- Covers the wearer's side of a hip motor on an exoskeleton; a second half closes the other side.
- Datum: the motor's axis, at the end face of the drive case below it.
- Motor: 53 mm across, from 24 to 72 mm up. A sensor board, 42 × 26 mm, ends with its screws at 88 mm.
- Case: 34 mm thick; its front edge lies 35 mm before the axis.
- Fixing points: an M3 thread 16 mm behind the axis and 11 mm up, in a flank 17.5 mm from the middle plane; a tie to the other half 24.5 mm behind and 91 mm up.
- Motor cables enter from the wearer's side below the end face. A 3.7 mm sensor cable must pass the motor.
- The wearer's padding lies 42 mm from the axis.
- The motor gives off heat; fingers must stay out.
- 100 a year.

With 100 pieces a year, vents, screw bosses and a cable groove in one thin shell point to printing. PA12 from powder needs no tool and takes knocks at a 2 mm wall.

The shell is a half round of 32 mm radius, 10 mm inside the padding's limit. It reaches from about 27 mm below the end face, where it laps the case, to 113 mm above. As the case's front edge lies outside that radius, a flat hood covers it.

Between the motor and the 30 mm inside radius only 3.5 mm are free, too little for the sensor cable. A groove widens this to 4.5 mm and leaves about 1 mm of wall there.

Slots 3 mm high, at 8 mm pitch, let heat out and keep fingers away. A notch admits the cables. The M3 head sits in a sunk boss on a 3 mm floor, and a 5 mm lug takes the tie screw. The boss reaches 15.5 mm above the end face, so the cable groove starts at 16 mm, just above it and still 8 mm below the motor. A groove from 10 mm would cut into the boss, and only about a third of the floor under the head would keep its 3 mm.

The model, in build123d:

```python
"""Right hip inner shroud.

The origin lies on the hip joint's axis, in the case's middle plane; x runs backward, y up along the motor, z toward the wearer.
The brief's datum is at x = 55, y = 207. At the hip, CASE_BACK is the case's front edge and CASE_FRONT its rear edge.
"""

import math
from functools import cache
from build123d import *

SCREW_X = 55
CASE_HALF = 17
CASE_FRONT = 88
CASE_TOP = 207
CASE_BACK = {"hip": 20, "knee": -23}
BLOCK_HALF = 17.5
MOTOR_Y = 231
SHROUD_SCREW, SHROUD_TIE = (SCREW_X + 16, 218), {kind: (SCREW_X + 24.5, y) for kind, y in (("hip", 298), ("knee", 340))}
MOTOR_L = 48
SHROUD_R, SHROUD_WALL, SHROUD_FOOT = 32, 2, 176
SHROUD_TOP = {"hip": 320, "knee": 368}
CLEAR = {2: 2.4, 3: 3.4, 4: 4.5, 5: 5.5, 6: 6.6, 8: 9}  # ISO 273 medium
Y = Vector(0, 1, 0)
Z = Vector(0, 0, 1)
UP = (Align.CENTER, Align.CENTER, Align.MIN)
DOWN = (Align.CENTER, Align.CENTER, Align.MAX)
CUT = Mode.SUBTRACT


def Rounded(*corners, mode=Mode.ADD):
    """A polygon through corners (x, y) or (x, y, radius)."""
    points, runs = [Vector(c[0], c[1]) for c in corners], []
    for k, corner in enumerate(corners):
        here, radius = points[k], corner[2] if len(corner) > 2 else 0
        back, on = (points[k - 1] - here).normalized(), (points[(k + 1) % len(points)] - here).normalized()
        half = math.radians(back.get_angle(on)) / 2
        reach = radius / math.tan(half)
        runs.append([here + back * reach, here + (back + on).normalized() * (radius / math.sin(half) - radius), here + on * reach] if radius else [here])
    edges = []
    for run, after in zip(runs, runs[1:] + runs[:1]):
        if len(run) > 1:
            edges.append(Edge.make_three_point_arc(*run))
        if (after[0] - run[-1]).length > 1e-6:
            edges.append(Edge.make_line(run[-1], after[0]))
    face = Face(Wire(edges))
    add(face if face.normal_at().Z > 0 else -face, mode=mode)


def facing(point, out):
    return Location(Plane(origin=point, z_dir=out))


def block(x0, x1, y0, y1, z0, z1, mode=Mode.ADD):
    with Locations(((x0 + x1) / 2, (y0 + y1) / 2, (z0 + z1) / 2)):
        Box(abs(x1 - x0), abs(y1 - y0), abs(z1 - z0), mode=mode)


def boss(points, out, d, height):
    with Locations(*[facing(p, out) for p in points]):
        Cylinder(d / 2, height, align=UP)


def bore(points, out, d, depth, lead=0.0):
    """Holes into a face that looks along out, with a 45 degree lead-in."""
    with Locations(*[facing(p, out) for p in points]):
        Cylinder(d / 2, depth, align=DOWN, mode=CUT)
        if lead:
            Cone(d / 2, d / 2 + lead, lead, align=DOWN, mode=CUT)


def turned(*profile):
    """A solid of revolution about z through (radius, z)."""
    with BuildPart() as part:
        with BuildSketch(Plane.XZ):
            Rounded(*profile)
        revolve(axis=Axis.Z)
    return part.part


def shroud_body(kind, wall):
    """The shroud's outside, or with a wall the room in it; it stands on z along the motor."""
    radius, top = SHROUD_R - wall, SHROUD_TOP[kind] - wall
    return turned((0, SHROUD_FOOT + 3 * wall), (CASE_HALF + 2 - wall / 4, SHROUD_FOOT + 3 * wall), (radius, 198 + wall / 2, 45), (radius + 0.4, top - 26, 80), (radius - 3, top, 14 - wall), (0, top))


@cache
def shroud(kind):
    """Both halves of a vented motor shroud as one, in the drive's frame."""
    upright, top = Pos(SCREW_X, 0, 0) * Rot(-90, 0, 0), SHROUD_TOP[kind]
    way = 1 if kind == "knee" else -1  # the side of its hood
    crest = (CASE_FRONT + 6) if kind == "knee" else (CASE_BACK[kind] - 6)
    root, tie = SCREW_X + way * 21, SHROUD_TIE[kind]
    with BuildPart() as shell:
        add(upright * shroud_body(kind, 0))
        with BuildSketch():
            Rounded((root, 184), (crest, 184, 1), (crest, 234, 5), (root + way * 9, 244), (root, 244))
        extrude(amount=CASE_HALF + 2.2, both=True)
        if kind == "hip":  # rib down the middle of its hood
            with BuildSketch():
                Rounded((crest, 190), (crest - 1.5, 192), (crest - 1.5, 235, 5), (root - 10, 247), (root, 247), (root, 190))
            extrude(amount=6, both=True)
        add(upright * shroud_body(kind, SHROUD_WALL), mode=CUT)
        block(root - way, crest - way * SHROUD_WALL, 186, 231, -CASE_HALF, CASE_HALF, CUT)
        for z in (-1, 1):  # vents
            with BuildSketch(Plane.XY.offset(z * 9)):
                with Locations(*[(SCREW_X + x, 250 + 8 * k) for x in (-21, 21) for k in range(7 if kind == "knee" else 5 + (x < 0))]):
                    Rectangle(29, 3)
                if kind == "knee":
                    with Locations((SCREW_X - 25, 318), (SCREW_X - 25, 326)):
                        Rectangle(21, 3)
            extrude(amount=z * SHROUD_R, mode=CUT)
            with BuildSketch(Plane.XY.offset(z * 21)):
                with Locations(*[(SCREW_X + 1, 208 + 8 * k) for k in range(4)]):
                    Rectangle(15, 3)
            extrude(amount=z * SHROUD_R, mode=CUT)
            boss([(*SHROUD_SCREW, z * BLOCK_HALF)], Z * z, 9, 7)
            bore([(*SHROUD_SCREW, z * SHROUD_R)], Z * z, 6.2, SHROUD_R - BLOCK_HALF - 3)
            bore([(SCREW_X, MOTOR_Y + MOTOR_L + 10, z * 11)], Y, 40, MOTOR_L + 18)  # a groove leads the encoder's cable past the motor; it starts just above the screw's boss
        boss([(*tie, -15)], Z, 6.4, 20)
        block(tie[0], SCREW_X + SHROUD_R - 1, tie[1] - 3.2, tie[1] + 3.2, -8, 5)
        bore([(*SHROUD_SCREW, SHROUD_R)], Z, CLEAR[3], 2 * SHROUD_R)
        bore([(*tie, SHROUD_R)], Z, 6, SHROUD_R - 5)
        bore([(*tie, 6)], Z, 3.1, 6)
        bore([(*tie, 0)], Z, 2.3, 11)
        block(CASE_BACK[kind] - 0.3, CASE_FRONT + 0.3, 150, CASE_TOP + 0.3, -CASE_HALF - 0.3, CASE_HALF + 0.3, CUT)
    return shell.part


kind = "hip"
way = 1
notched = True

with BuildPart() as half:
    add(shroud(kind))
    block(0, 110, 150, 400, 0, -50 * way, CUT)
    if notched:  # the loom comes in
        block(20, SCREW_X + (-9 if kind == "knee" else 12), 170, 203, way * CASE_HALF, way * 40, CUT)

result = half.part
```
